- The arm of a sampler: it houses a small belt drive, and a probe holder travels along its left side.
- Datum: the arm's axis at its front end; x right, y back, z up.
- Inside at the front: a block 17.6 x 40.2 with M3 threads facing left at y = 9, z = ±15.
- Inside at the back: a block 17.6 x 40.6, from y = 185 to 204.
- The arm stands on a plate at z = -22.5. Screws M3 come up at x = ±5.5, y = 188.5 and 200.5, and 4 mm dowels at x = ±5.5, y = 194.5. Washers on the plate begin at y = 205.
- The holder's tongue, 12.5 long and 6.97 high, enters from the left at z = -9.5. Its front edge runs from y = 25 to 163. The holder's back is at x = -11.5.
- A cover's mouth limits the outside to x = 11.6 and z = 24.5.
- Load: up to 45 N upward at the front end. Visible; 600 a year.

A closed box keeps drips off the drive and is stiff for its weight, so I saw the arm from extruded 6063 box section, 22 x 45 with 2 mm walls. Its 18 x 41 bore takes both blocks with a little play. At x = -11 it clears the holder's back by 0.5.

It is 204 long, 1 mm short of the washers.

The slot in the left wall is 8 high, half a millimetre over and under the tongue. Its straight part runs from y = 25 to 175.5, exactly the tongue's sweep, and the round ends add 4 mm each. The slot lies near mid-height, where it costs little: 45 N at the front gives about 3 MPa at its rear end.

Two countersunk holes at the front hold the tip block flush. At the root, the dowel holes are reamed to 4.03 in a jig and set the direction, while the screws have 3.4 holes. The outside is powder coated. The bore, the dowel holes and the underside where it stands on the plate are masked: a coat of 0.06 to 0.08 would close the 4.03 holes to about 3.9, and the dowels would not enter.

The model, in FreeCAD:

```python
"""Arm tube. Origin on its axis, at the tip."""

import FreeCAD as App
import Part
from FreeCAD import Vector

ARM_W = 22
ARM_H = 45
ARM_WALL = 2
ARM_L = 204  # ends 1 mm before the washers on the plate
BORE_W, BORE_H = ARM_W - 2 * ARM_WALL, ARM_H - 2 * ARM_WALL
Y_TRAVEL = 138
Y_ROD_Z = 15
TIP_BLOCK_END = 23
TIP_SCREW_Y = 9
Y_BUFFER_L = 2
SLIDER_L = 20
SLIDER_START = TIP_BLOCK_END + Y_BUFFER_L
ROOT_Y = SLIDER_START + Y_TRAVEL + SLIDER_L + Y_BUFFER_L
ROOT_ROWS = (-5.5, 5.5)
ROOT_SCREWS = [(x, ROOT_Y + y) for x in ROOT_ROWS for y in (3.5, 15.5)]
ROOT_DOWELS = [(x, (ROOT_Y + ARM_L) / 2) for x in ROOT_ROWS]
TONGUE_L = 12.5
TONGUE_H = 7
TONGUE_Z = -9.5
ARM_SLOT_L, ARM_SLOT_W, ARM_EDGE = Y_TRAVEL + TONGUE_L, TONGUE_H + 1, 1
CLEAR = {2.5: 2.9, 3: 3.4, 4: 4.5}
SUNK_HEAD = 2.24
JIG_SLIP = 4.03  # slip holes for the 4 mm dowels, reamed in a jig
LEFT = Vector(-1, 0, 0)
DOWN = Vector(0, 0, -1)


def slot(x, y, z, length, width, depth):
    """A slot along y from its first arc centre, cut along +x."""
    r = width / 2
    a, b = Vector(x, y, z - r), Vector(x, y + length, z - r)
    c, d = Vector(x, y + length, z + r), Vector(x, y, z + r)
    profile = Part.Wire([
        Part.LineSegment(a, b).toShape(),
        Part.Arc(b, Vector(x, y + length + r, z), c).toShape(),
        Part.LineSegment(c, d).toShape(),
        Part.Arc(d, Vector(x, y - r, z), a).toShape(),
    ])
    return Part.Face(profile).extrude(Vector(depth, 0, 0))


def hole(d, depth, point, way):
    """A flat or through hole at point, in a face that looks along way."""
    return Part.makeCylinder(d / 2, depth, point, way * -1)


def sunk(d, depth, point, way):
    """A through hole for an ISO 10642 head."""
    head, bore = SUNK_HEAD * d / 2, CLEAR[d] / 2
    sink = head - bore
    cone = Part.makeCone(head, bore, sink, point, way * -1)
    return cone.fuse(hole(CLEAR[d], depth - sink, point - way * sink, way))


outside = Part.makeBox(ARM_W, ARM_L, ARM_H, Vector(-ARM_W / 2, 0, -ARM_H / 2))
outside = outside.makeFillet(ARM_EDGE, [e for e in outside.Edges if abs(e.Length - ARM_L) < 1e-6])
bore = Part.makeBox(BORE_W, ARM_L, BORE_H, Vector(-BORE_W / 2, 0, -BORE_H / 2))
tube = outside.cut(bore)

# slot for the probe holder
cuts = [slot(-ARM_W / 2, SLIDER_START, TONGUE_Z, ARM_SLOT_L, ARM_SLOT_W, ARM_WALL)]
for side in (-1, 1):
    cuts.append(sunk(3, ARM_WALL, Vector(-ARM_W / 2, TIP_SCREW_Y, side * Y_ROD_Z), LEFT))
for x, y in ROOT_SCREWS:
    cuts.append(hole(CLEAR[3], ARM_WALL, Vector(x, y, -ARM_H / 2), DOWN))
for x, y in ROOT_DOWELS:
    cuts.append(hole(JIG_SLIP, ARM_WALL, Vector(x, y, -ARM_H / 2), DOWN))

result = tube.cut(cuts)
Part.show(result)
```
